This housing is the fixed half of a robot joint's drive: it holds motor, rotor bearing and gear, and plugs into a link's 75 mm bore, 10.2 mm deep, where eight M4 screws enter radially 5.5 mm behind the joint's split, across which lies a seal of 72.7 mm bore. Behind the same split, a 60 mm gear ring seats at 2 mm with eight M3 screws on a 54 mm circle, a 25 × 32 × 4 mm bearing starts at 3.4 mm and must be held against 38 N rearward, and a 50 mm stator, 16 mm long over its windings, starts at 10 mm, followed by a cover on three M2 screws at 27 mm radius. It carries 24 N m of torque and 26 N m of tilt, should be light, and is needed 200 times a year.

All the seats must share one axis, so the housing is turned from 6061-T6, which also leads the stator's heat away.

A thick web near the split does most of the work. It takes the gear's screws, and under 26 N m of tilt the worst of them pulls 4 × 26,000 / (8 × 54) = 240 N. The radial M4 holes reach inward to within 2 mm of those screws' circle, so the two sets are staggered by 22.5 degrees.

The bearing's seat is 3.8 mm deep for a 4 mm ring. A retainer on four M2 screws therefore presses the ring against the lip in front, whatever its tolerance.

Behind the web the stator is bonded into a 50.05 mm bore. The wall there is 4 mm thick only at three ribs, where the cover's screws go in. Between them, milled flutes leave 1.5 mm. The pilot is 74.88 mm, for 0.12 mm of play in the link, and its front edge is turned down to 72.7 mm as the seal's seat.

The model, in build123d:

```python
"""Large motor housing."""

import math
from types import SimpleNamespace as Sizes
from build123d import *

PITCH = {1.6: 0.35, 2: 0.4, 2.5: 0.45, 3: 0.5, 4: 0.7, 5: 0.8, 6: 1}
TAP_DRILL = {m: round(m - pitch, 2) for m, pitch in PITCH.items()}
RING_PLAY = 0.12
BEARING_PRESS = 0.01
LEAD_IN = 0.3
SPLIT, GEAR_SEAT, FRONT_BEARING_Z = 0.3, -2, -3.4
ROTOR_BEARING_W, CROSS_W, WASHER_H, LIP = 4, 8, 0.6, 0.8
CLAMP_GAP = 0.2  # the seats of a clamped bearing are this much shorter than its rings (0 to -0.12 wide), so that the screws press them
FRONT_BEARING_END = FRONT_BEARING_Z - ROTOR_BEARING_W
RETAINER_T, RETAINER_SCREW_R, RETAINER_SCREWS = 1.8, 19, 4
GEAR_PLAY = 0.01
SEAL_ROOM = 1.5
ENCODER_T = 2
SENSOR_GAP = 1.6
MAGNET_ROOM = 0.6
COVER_ANGLE = 90
COVER_PILOT, COVER_T = 1.2, 1.5
COVER_SCREW = 6


def actuator(**sizes):
    """Adds the stations along the axis that follow from the sizes."""
    j = Sizes(**sizes)
    j.stagger = 180 / j.row_n
    j.gear_top = GEAR_SEAT + j.gear_w
    j.cup_top = GEAR_SEAT + j.cup_len
    j.boss_z, j.cross_z = j.cup_top - 1, j.cup_top + 2
    j.cross_top = j.cross_z + CROSS_W
    j.housing_top = j.cross_top + LIP - CLAMP_GAP
    j.clamp_top = j.cross_top + LIP + j.clamp_t
    j.cap_z = j.clamp_top + j.gear_m + 0.5
    j.cap_boss_top = j.cap_z + j.cap_t + j.cap_boss
    j.wave_seat = GEAR_SEAT - CLAMP_GAP * j.retained
    j.stack_z = j.windings_z - (j.motor_len - j.stack) / 2
    j.rotor_end = j.stack_z - j.stack - 2
    j.rear_z = j.rotor_end - 0.6
    j.rear_end = j.rear_z - ROTOR_BEARING_W
    j.cover_lip = j.rear_end - WASHER_H - LIP
    j.housing_end = j.windings_z - j.motor_len - 1 - COVER_PILOT
    j.cover_face = j.housing_end - COVER_T
    j.shaft_end = j.cover_lip - 0.4 - ENCODER_T
    j.board_z = j.shaft_end - SENSOR_GAP
    j.magnet_z = j.shaft_end + j.magnet_back
    j.magnet_top = j.magnet_z + j.magnet[1]
    j.shaft_seal_z = j.magnet_top + MAGNET_ROOM
    j.cover_r = j.motor_od / 2 + 2
    j.row_r = j.ring_od / 2 - j.row_sink
    return j


SMALL = actuator(
    name="Small", shell=62, band=68, band_w=20,
    ring_od=64, ring_len=8.8, pilot=58, pilot_len=7.6, seal=55.3, sleeve=57.4, sleeve_bore=54.6, sleeve_end=17,
    row_z=4.3, row_n=6, row_m=3, row_len=6, row_sink=0.5,
    gear_od=50, gear_w=4.5, gear_pd=35.56, gear_pcd=44, gear_n=6, gear_m=2.5, gear_len=30, register=39, cup_len=11,
    boss=23, boss_pcd=15, boss_bore=9, boss_len=25, dowel=(2, 18), dowel_at=(30, 210), flange_t=4,
    wave_bore=11, wave_pcd=15.5, wave_m=2, wave_len=8,
    cross=(20, 36), clamp_t=1.2, flute_d=8, flute_gap=17, cap_od=54, cap_t=2, cap_boss=2,
    motor_od=40, stack=8, motor_len=15.2, windings_z=-8, motor_gap_d=25.5, motor_gap=0.4, motor_bore=17, slots=12, poles=14, lead_r=17.2,
    front=(20, 27), rear=(15, 21), retained=False, tube=8, shaft_seal=(9, 13), magnet=(12, 4), magnet_back=0.4, slip=(6, 15))
LARGE = actuator(
    name="Large", shell=81, band=87, band_w=25,
    ring_od=83, ring_len=11.5, pilot=75, pilot_len=10.2, seal=72.7, sleeve=76.4, sleeve_bore=73, sleeve_end=22,
    row_z=5.5, row_n=8, row_m=4, row_len=10, row_sink=0.4,
    gear_od=60, gear_w=5, gear_pd=43.18, gear_pcd=54, gear_n=8, gear_m=3, gear_len=30, register=47, cup_len=12.5,
    boss=28, boss_pcd=19, boss_bore=11, boss_len=25, dowel=(2.5, 20), dowel_at=(30, 150, 210, 330), flange_t=4.5,
    wave_bore=15, wave_pcd=20, wave_m=2.5, wave_len=10,
    cross=(25, 41), clamp_t=2, flute_d=10, flute_gap=15, cap_od=63.6, cap_t=3.7, cap_boss=0,
    motor_od=50, stack=8, motor_len=16, windings_z=-10, motor_gap_d=35, motor_gap=0.6, motor_bore=26, slots=18, poles=20, lead_r=21.5,
    front=(25, 32), rear=(20, 27), retained=True, tube=10, shaft_seal=(12, 16), magnet=(15, 6), magnet_back=1.2, slip=(8, 16))
DOWN = (Align.CENTER, Align.CENTER, Align.MAX)
FLIP = Rot(180, 0, 0)


def stepped(start, outside, inside):
    """The half section (r, z) of a turned piece from steps (diameter, z where it ends), with a lead-in on every outer corner."""
    def chain(steps):
        return [p for (d, z), before in zip(steps, [start] + [z for _, z in steps]) for p in ((d / 2, before), (d / 2, z))]

    corners, out = chain(outside) + chain(inside)[::-1], []
    way = 1 if outside[-1][1] > start else -1
    for a, b, c in zip(corners[-1:] + corners, corners, corners[1:] + corners[:1]):
        turn = ((b[0] - a[0]) * (c[1] - b[1]) - (b[1] - a[1]) * (c[0] - b[0])) * way
        size = min(LEAD_IN, 0.34 * math.dist(a, b), 0.34 * math.dist(b, c))
        if turn > 0 and b[0] > 0 and size >= 0.1:
            out += [tuple(u + (v - u) * round(size, 1) / math.dist(b, p) for u, v in zip(b, p)) for p in (a, c)]
        else:
            out.append(b)
    return out


def turned(profile):
    with BuildPart() as blank:
        with BuildSketch(Plane.XZ):
            Polygon(*profile, align=None)
        revolve(axis=Axis.Z)
    return blank.part


def ring_of(radius, z, count, start=0, face=Location()):
    """Places on a bolt circle."""
    return [Rot(0, 0, start + k * 360 / count) * Pos(radius, 0, z) * face for k in range(count)]


def row_of(radius, z, count, start=0):
    """Places on a cylinder, with Z pointing away from its axis."""
    return ring_of(radius, z, count, start, Rot(0, 90, 0))


def bore(d, depth):
    Cylinder(d / 2, depth, align=DOWN, mode=Mode.SUBTRACT)


def tapped(m, depth):
    bore(m, depth)
    bore(TAP_DRILL[m], depth + 2 * PITCH[m])


def flutes(radius, tool, count, start, gap):
    """Arcs milled between count ribs, gap degrees off each."""
    with BuildSketch() as sketch:
        for k in range(count):
            SlotArc(Edge.make_circle(radius, start_angle=start + k * 360 / count + gap, end_angle=start + (k + 1) * 360 / count - gap), tool)
    return sketch.sketch


HOUSING_FLUTE = 8
HOUSING_FLUTE_GAP = 15
HOUSING_FLUTE_TOP = -12


def race(bearing, share):
    """The diameter that lies this share of the way from a bearing's bore to its outside."""
    return round(bearing[0] + (bearing[1] - bearing[0]) * share, 1)


def motor_housing_profile(j):
    return stepped(-SPLIT, [(j.seal, -SEAL_ROOM), (j.pilot - RING_PLAY, -j.pilot_len), (j.motor_od + 8, j.housing_end)],
                   [(j.gear_od + GEAR_PLAY, GEAR_SEAT), (j.register - 1, FRONT_BEARING_Z + LIP), (race(j.front, 0.68), FRONT_BEARING_Z),
                    (j.front[1] - BEARING_PRESS, FRONT_BEARING_END + CLAMP_GAP), (j.motor_od - 1.2, j.stack_z), (j.motor_od + 0.05, j.housing_end)])


def gear_thread(j):
    return GEAR_SEAT - j.clamp_top + j.gear_len + 0.8


def row_thread(j):
    return j.pilot / 2 - j.row_r + j.row_len + 1.6 * PITCH[j.row_m]


def make_motor_housing(j):
    with BuildPart() as housing:
        add(turned(motor_housing_profile(j)))
        extrude(Pos(0, 0, HOUSING_FLUTE_TOP) * flutes(j.motor_od / 2 + 1.5 + HOUSING_FLUTE / 2, HOUSING_FLUTE, 3, COVER_ANGLE, HOUSING_FLUTE_GAP), HOUSING_FLUTE_TOP - j.housing_end, dir=(0, 0, -1), mode=Mode.SUBTRACT)
        with Locations(*ring_of(j.gear_pcd / 2, GEAR_SEAT, j.gear_n)):
            tapped(j.gear_m, gear_thread(j))
        with Locations(*ring_of(j.cover_r, j.housing_end, 3, COVER_ANGLE, FLIP)):
            tapped(2, COVER_SCREW - 0.8)
        with Locations(*row_of(j.pilot / 2, -j.row_z, j.row_n, j.stagger)):
            tapped(j.row_m, row_thread(j))
        if j.retained:
            with Locations(*retainer_screws(FRONT_BEARING_END)):
                bore(2, ROTOR_BEARING_W + LIP)
    return housing.part


def retainer_screws(z=FRONT_BEARING_END - RETAINER_T):
    return ring_of(RETAINER_SCREW_R, z, RETAINER_SCREWS, 0, FLIP)


def both(make):
    return make(LARGE), make(SMALL)


large_housing, small_housing = both(make_motor_housing)

result = large_housing
```
